Open lower body of a pool robot, carrying everything else. Datum: x centre plane, y mid-axles (nose negative), z floor; mm.
- Side frames: faces x ±127; 3 mm screw lugs seat at x ±136, (y, z) −72,115; −68,40; 70,113; 70,41; 146,77.
- Sealed unit, lowered in: feet x ±92, y −62/−4, z 18.5; 22 mm side necks y −50.8, z 85.7.
- Basket 232 × 118: y 94, underside z 29; its 146 × 20 inlet, y 76, z 55.8, tops a 158 × 36 recess, y 73.
- Brush: axis y −137, z 45, radius 45.3. Support: 4 × 8 tenon z 38; screws x ±7, z 19.
- Hood: rim z 162, screws x ±130.5, y 50/115; hem z 80; front screws x ±110, z 105, y −161, sharing a 180 N forward pull; its grip's finger lip has its back at y −155 and its lower edge at z 109.
- Tail: drain flaps 89 × 25, x ±60, z 45.5, three plugs each, z 55, pitch 30; vent plug 10 × 14, z 63.5.
- Skirts: five 3.4 mm plugs, pitch 45, y 44/104.
Pool water; 0.05 bar suction. 60,000 yearly.

One deep shell has to place many neighbours, so I mould it in ABS, which is tough, takes thread-forming screws and barely swells in water. The belly is 3.5 mm thick. The side walls are 3.5 mm at the floor and thin to 2.1 at the rim, because the core needs draft; the side frames stiffen them.

The front wall wraps round the brush at a radius of 48 mm, 2.7 clear of it. Slots open at the top let the sealed unit's necks drop in. The inlet rises as a throat to just under the basket's opening, so that dirt can't settle beside it.

The lift pulls 90 N along each front screw. Each has a ribbed tube that reaches forward from the front wall. Each drain has three windows of 23 × 11 mm, with bars between them that back the flap against suction. A lip of 120 × 6 mm on the rear rim stops suction from drawing the hood's hem inward. Slides form the features in the outer walls.

The model, in build123d:

```python
"""Tub."""

from math import cos, radians, sin, tan
from build123d import *

WALL = 2.8  # cheeks, and the roof over each drain
STOUT = 3.5  # chassis, side frames and the sealed housing
THIN = 2.2  # throat, ribs, shelf and keels
RIB = 1.8
DRAFT, LEAST_DRAFT = 0.7, 0.55
CORNER_R = 1.6  # where the walls of tub, frames, wheels and sealed housing meet their floors
SEAT_GAP = 0.05
FAR = 400
SIDES = (1, -1)
SMALL = (2.9, 9.5, 2.3, 3.3, 6.4)
MIDDLE = (3.5, 13, 2.8, 3.9, 7.5)
LARGE = (4.2, 13, 3.4, 4.6, 8.4)
PILOT, CLEAR, BOSS = 2, 3, 4  # places in these rows
HEM_Z = 80  # lower edge of the hood
MOUTH_Y = -175
CAP_X = 110
CAP_Z = 105
TAB_Y = -161  # back of the hood's tab that each front screw clamps; these two screws carry the robot when it is lifted by its grip
AXLE_Y, AXLE_Z = 100, 77
RING_MODULE, RING_TEETH, PINION_TEETH = 2, 63, 13
MOTOR_ANGLE = 10  # of the pinion above the front axle's level
MOTOR_Y = -AXLE_Y + RING_MODULE * (RING_TEETH - PINION_TEETH) / 2 * cos(radians(MOTOR_ANGLE))
MOTOR_Z = AXLE_Z + RING_MODULE * (RING_TEETH - PINION_TEETH) / 2 * sin(radians(MOTOR_ANGLE))
BRUSH_Y, BRUSH_Z = -137, 45
SUPPORT_T = 4
SUPPORT_SCREW_X = 7
SUPPORT_SCREW_Z = 19
TENON = (8, 3.3)
TENON_Z = 38
TUB_X, BELLY_Z, TUB_Z, TUB_FRONT, TUB_REAR, TUB_R = 127, 12, 162, -125, 174, 58
TUB_EDGE = [(168.5, HEM_Z), (163.5, 117), (149.5, TUB_Z)]  # rear edge of the side walls
HEM_TAB = (27, 21, 4, 2)  # under the middle of the hem: upper and lower width, height, and how far it stands out
HEM_LIP, HEM_LIP_LEAD = (120, 6), (1, 3)  # length and height of the lip on the rear rim; depth and height of its lead-in
BRUSH_WELL_R = 48
FLOOR_Z = BELLY_Z + STOUT
FINGER_RECESS = [(57, 80), (56, 127), (42, 146)]
FINGER_DEPTH, SHELF_Z = 10, 113
CHEEK = [(TUB_FRONT + 0.5, 92), (-168, 93), (-162, 120), (-153.5, 140), (-141.5, 155), (TUB_FRONT + 0.5, 157)]  # shuts the hood's wheel arch behind its front
LUGS = [(s * 130.5, y) for s in SIDES for y in (50, 115)]
LUG_H = 13
FRAME_SCREWS, FRAME_SCREW_X = [(-72, 115), (-68, 40), (70, 113), (70, 41), (146, 77)], 136
INLET_Y, INLET = 76, (150, 22)
DRAIN_X, DRAIN_Z, DRAIN, DRAIN_Y = 60, 45.5, (93, 27), 159
DRAIN_PLUG_Z = 55
DRAIN_PITCH = 30
VENT_Z = 63.5
VENT = (10, 14)
SKIRT_YS = (44, 104)
SKIRT_PITCH = 45
KEEL_XS, KEEL_H = (17, 41), 3
STUD_D = 3.4  # pull-through plugs of flaps and skirts
BOX_Y = -33
BOX_Z = 18.5
BOX_FEET = [(s * 92, BOX_Y + t * 29) for s in SIDES for t in SIDES]
NECK_D = 22
BASKET_Y = 94
BASKET_Z = 29
CHIMNEY_Z = 58
THROAT_Z = CHIMNEY_Z - THIN - SEAT_GAP  # the throat of the tub ends just under the basket's opening


def lean(depth, draft=DRAFT):
    """How far a drafted face moves over that depth."""
    return abs(depth) * tan(radians(draft))


def facing_front(y):
    """A plane across the robot at y, with x to its left and z up; it faces the nose."""
    return Plane.XZ.offset(-y)


def turned(*profile):
    with BuildPart() as part:
        with BuildSketch(Plane.XZ):
            Polygon(*profile, align=None)
        revolve(axis=Axis.Z)
    return part.part


def peg(d, root, tip, draft=DRAFT):
    """A round boss or core pin along z: d across at its root, drafted toward its tip."""
    return turned((0, root), (d / 2, root), (d / 2 - lean(tip - root, draft), tip), (0, tip))


def pad(w, l, root, tip, r=0.0, draft=DRAFT):
    """A block along z with corner radius r: w x l at its root, drafted toward its tip."""
    grow = lean(tip - root, -draft) if draft < 0 else 0
    with BuildSketch() as sketch:
        RectangleRounded(w + 2 * grow, l + 2 * grow, r + grow) if r else Rectangle(w + 2 * grow, l + 2 * grow)
    wide, narrow = (tip, root) if grow else (root, tip)
    body = Solid.extrude_taper(sketch.face(), (0, 0, abs(tip - root)), abs(draft)) if draft else Solid.extrude(sketch.face(), (0, 0, abs(tip - root)))
    return Plane((0, 0, wide), x_dir=(1, 0, 0), z_dir=(0, 0, narrow - wide)) * body


def block(x0, x1, y0, y1, z0, z1):
    return Solid.make_box(abs(x1 - x0), abs(y1 - y0), abs(z1 - z0), Plane((min(x0, x1), min(y0, y1), min(z0, z1))))


def screw_hole(screw, face, end):
    """The pilot hole of a thread-forming screw along z, with its lead-in; it has its size half way along the thread."""
    r, way = screw[PILOT] / 2 + 0.04, 1 if end > face else -1
    return turned((0, face), (r + 0.4, face), (r, face + 0.6 * way), (r - lean(end - face, LEAST_DRAFT), end), (0, end))


def on_side(side, x, y, z, angle=0.0):
    """A plane on the left (1) or right (-1) whose z points outward, and whose x is turned by angle from the rear upward."""
    return Plane((side * x, y, z), x_dir=(0, cos(radians(angle)), sin(radians(angle))), z_dir=(side, 0, 0))


def rearward(x, z):
    """A plane whose z runs toward the rear along y, with its x across the robot."""
    return Plane((x, 0, z), x_dir=(1, 0, 0), z_dir=(0, 1, 0))


def pitched(count, pitch):
    return [(k - (count - 1) / 2) * pitch for k in range(count)]


def finger_recess(grow, y0, y1):
    with BuildPart() as part:
        for y, more in ((y0, grow), (y1, grow - lean(y1 - y0, 2))):
            with BuildSketch(facing_front(y)):
                half = [(x + more, z + (more if z > FINGER_RECESS[1][1] else 0)) for x, z in FINGER_RECESS]
                Polygon(*half, *[(-x, z) for x, z in half[::-1]], align=None)
        loft(ruled=True)
    return part.part


def tub_section(inset):
    """The tub cut lengthwise: belly, rounded tail, and a front wall that wraps round the brush."""
    r, top = BRUSH_WELL_R + inset, TUB_Z + bool(inset)
    front = TUB_FRONT + inset
    with BuildSketch(Plane.YZ) as sketch:
        with BuildLine():
            meet = (front, BRUSH_Z + (r * r - (front - BRUSH_Y) ** 2) ** 0.5)
            well_edge = RadiusArc(meet, (BRUSH_Y + r, BRUSH_Z), r)
            tail = RadiusArc((TUB_REAR - TUB_R, BELLY_Z + inset), (TUB_REAR - inset, BELLY_Z + TUB_R), inset - TUB_R)
            Polyline(well_edge @ 1, (BRUSH_Y + r + bool(inset) * lean(BRUSH_Z), BELLY_Z + inset), tail @ 0)
            upper = [(TUB_REAR - inset + lean(top - BELLY_Z - TUB_R), top)] if inset else [(TUB_REAR, TUB_EDGE[0][1]), *TUB_EDGE]
            Polyline(tail @ 1, *upper, (front - bool(inset) * lean(top - meet[1]), top), meet)
        make_face()
    return sketch.sketch


def tub_room():
    with BuildPart() as room:
        extrude(tub_section(STOUT), amount=TUB_X, both=True)
        add(pad(2 * (TUB_X - STOUT), 2 * FAR, FLOOR_Z, TUB_Z + 1, draft=-LEAST_DRAFT), mode=Mode.INTERSECT)
        fillet(room.edges().filter_by(lambda edge: abs(edge.center().X) > 1 and edge.center().Z < TUB_Z), CORNER_R)
        add(finger_recess(STOUT - 0.5, TUB_FRONT, TUB_FRONT + FINGER_DEPTH + 4) & Pos(0, TUB_FRONT) * pad(FAR, 2 * (FINGER_DEPTH + STOUT), FINGER_RECESS[0][1], TUB_Z), mode=Mode.SUBTRACT)
        for s in SIDES:
            add(Pos(s * DRAIN_X, DRAIN_Y + 7) * pad(DRAIN[0] + 2 * STOUT, 14 + 2 * STOUT, FLOOR_Z, DRAIN_Z + DRAIN[1] / 2 + WALL), mode=Mode.SUBTRACT)
            add(Pos(s * 100, BASKET_Y - 5) * pad(THIN, 70, FLOOR_Z, BASKET_Z), mode=Mode.SUBTRACT)  # the basket stands on these ribs
            add(Pos(s * SUPPORT_SCREW_X, BRUSH_Y + BRUSH_WELL_R + 5) * pad(SMALL[BOSS], 5, FLOOR_Z, SUPPORT_SCREW_Z + SMALL[BOSS] / 2), mode=Mode.SUBTRACT)  # boss for the support's screw
        add(Pos(0, INLET_Y) * pad(INLET[0] + 2 * THIN, INLET[1] + 2 * THIN, FLOOR_Z, THROAT_Z, 4 + THIN), mode=Mode.SUBTRACT)
        add([Pos(x, y) * peg(15.5, FLOOR_Z, BOX_Z, 10) for x, y in BOX_FEET], mode=Mode.SUBTRACT)
    return room.part


def drain_recess(side):
    return rearward(side * DRAIN_X, DRAIN_Z) * pad(*DRAIN, DRAIN_Y, TUB_REAR + 1, draft=-DRAFT)


def motor_slot(side):
    return Pos(side * (TUB_X - STOUT), MOTOR_Y) * pad(2 * STOUT + 0.2, NECK_D + 1, MOTOR_Z - NECK_D / 2 - 0.5, TUB_Z + 1, draft=-DRAFT)


def cheek(side):
    with BuildPart() as part:
        with BuildSketch(Plane.YZ):
            Polygon(*CHEEK, align=None)
        extrude(amount=TUB_X, both=True)
        add(rearward(side * (TUB_X - STOUT / 2), SHELF_Z) * pad(WALL, FAR, CHEEK[0][0], MOUTH_Y), mode=Mode.INTERSECT)
    return part.part


def hem_lip():
    """Backs the hood's rear hem, which the pump's suction would draw off the tub's rim; the tub's room takes its front half away."""
    (length, height), (lead, lead_h) = HEM_LIP, HEM_LIP_LEAD
    with BuildPart() as lip:
        with Locations((0, TUB_REAR - STOUT)):
            add(pad(length, 2 * THIN, HEM_Z, HEM_Z + height))
        top = lip.faces().sort_by(Axis.Z)[-1]
        chamfer(top.edges().sort_by(Axis.Y)[-1], lead, lead_h, reference=top)
    return lip.part


with BuildPart() as tub:
    extrude(tub_section(0), amount=TUB_X, both=True)
    add(hem_lip())
    add(tub_room(), mode=Mode.SUBTRACT)
    # Front wall: finger recess, shelf, cheeks, ribs, and a tube for each front screw
    add(finger_recess(0, TUB_FRONT - 1, TUB_FRONT + FINGER_DEPTH), mode=Mode.SUBTRACT)
    add(rearward(0, SHELF_Z) * pad(2 * FINGER_RECESS[0][0], THIN - 0.2, TUB_FRONT, TUB_FRONT + FINGER_DEPTH + 0.5, draft=-DRAFT))  # 30 lie between it and the grip's lip
    for s in SIDES:
        add([cheek(s), rearward(s * 74, 132) * pad(36, THIN, TUB_FRONT + 0.5, TUB_FRONT - 8)])
        add(rearward(s * CAP_X, CAP_Z) * peg(LARGE[BOSS] + 1, TUB_FRONT + 0.5, TAB_Y))
        add([rearward(s * CAP_X, CAP_Z) * pad(*size, TUB_FRONT + 0.5, TUB_FRONT - 22) for size in ((20, RIB), (RIB, 20))])
        add(rearward(s * CAP_X, CAP_Z) * screw_hole(LARGE, TAB_Y, TUB_FRONT - 1), mode=Mode.SUBTRACT)
        # Side wall: bosses for the frame and a slot for the sealed unit's neck
        add([on_side(s, 0, y, z) * peg(MIDDLE[BOSS] + 0.5, TUB_X, FRAME_SCREW_X) for y, z in FRAME_SCREWS])
        add([on_side(s, 0, y, z) * screw_hole(MIDDLE, FRAME_SCREW_X, TUB_X - 1.6) for y, z in FRAME_SCREWS], mode=Mode.SUBTRACT)
        add(motor_slot(s), mode=Mode.SUBTRACT)
        # Tail: the drain's recess, its windows and the holes for the flap's plugs
        add(drain_recess(s), mode=Mode.SUBTRACT)
        for x in pitched(3, DRAIN_PITCH):
            add(rearward(s * DRAIN_X + x, DRAIN_Z - 2.5) * pad(DRAIN_PITCH - 7, 11, DRAIN_Y - 5, DRAIN_Y, 2, -1), mode=Mode.SUBTRACT)
            add(rearward(s * DRAIN_X + x, DRAIN_PLUG_Z) * peg(STUD_D, DRAIN_Y - 5, DRAIN_Y, 0), mode=Mode.SUBTRACT)
        add([Pos(s * x, -15) * pad(THIN, 90, BELLY_Z, BELLY_Z - KEEL_H) for x in KEEL_XS])
    add(rearward(0, VENT_Z) * pad(*VENT, TUB_REAR - 6, TUB_REAR + 1, 3, -DRAFT), mode=Mode.SUBTRACT)
    with BuildSketch(facing_front(TUB_REAR)):
        upper, lower, height, proud = HEM_TAB
        Polygon((-upper / 2, HEM_Z), (-lower / 2, HEM_Z - height), (lower / 2, HEM_Z - height), (upper / 2, HEM_Z), align=None)
    extrude(amount=proud, dir=(0, 1, 0))
    for x, y in LUGS:
        add(on_side(1 if x > 0 else -1, 0, y, TUB_Z) * pad(MIDDLE[BOSS], 2 * LUG_H, TUB_X - 1, abs(x) + MIDDLE[BOSS] / 2) & block(-FAR, FAR, -FAR, FAR, 0, TUB_Z))
        add(Pos(x, y) * screw_hole(MIDDLE, TUB_Z, TUB_Z - LUG_H + 1.5), mode=Mode.SUBTRACT)
    # Brush well: the mortise and screw holes of the centre support
    well_y = BRUSH_Y + BRUSH_WELL_R
    add(rearward(0, TENON_Z) * pad(SUPPORT_T + 0.3, TENON[0] + 0.3, well_y, well_y + STOUT + 1), mode=Mode.SUBTRACT)
    add([rearward(s * SUPPORT_SCREW_X, SUPPORT_SCREW_Z) * screw_hole(SMALL, well_y, well_y + 8) for s in SIDES], mode=Mode.SUBTRACT)
    # Belly: inlet, and the holes for skirts and sealed unit
    add(Pos(0, INLET_Y) * pad(*INLET, BELLY_Z, THROAT_Z + 1, 4), mode=Mode.SUBTRACT)
    add([Pos(x, y) * (peg(9.5, BELLY_Z, FLOOR_Z) + peg(LARGE[CLEAR], BELLY_Z, BOX_Z + 1, 0)) for x, y in BOX_FEET], mode=Mode.SUBTRACT)
    with Locations(*[(x, y, FLOOR_Z) for x in pitched(5, SKIRT_PITCH) for y in SKIRT_YS]):
        Hole(STUD_D / 2, STOUT + 1)

result = tub.part
```
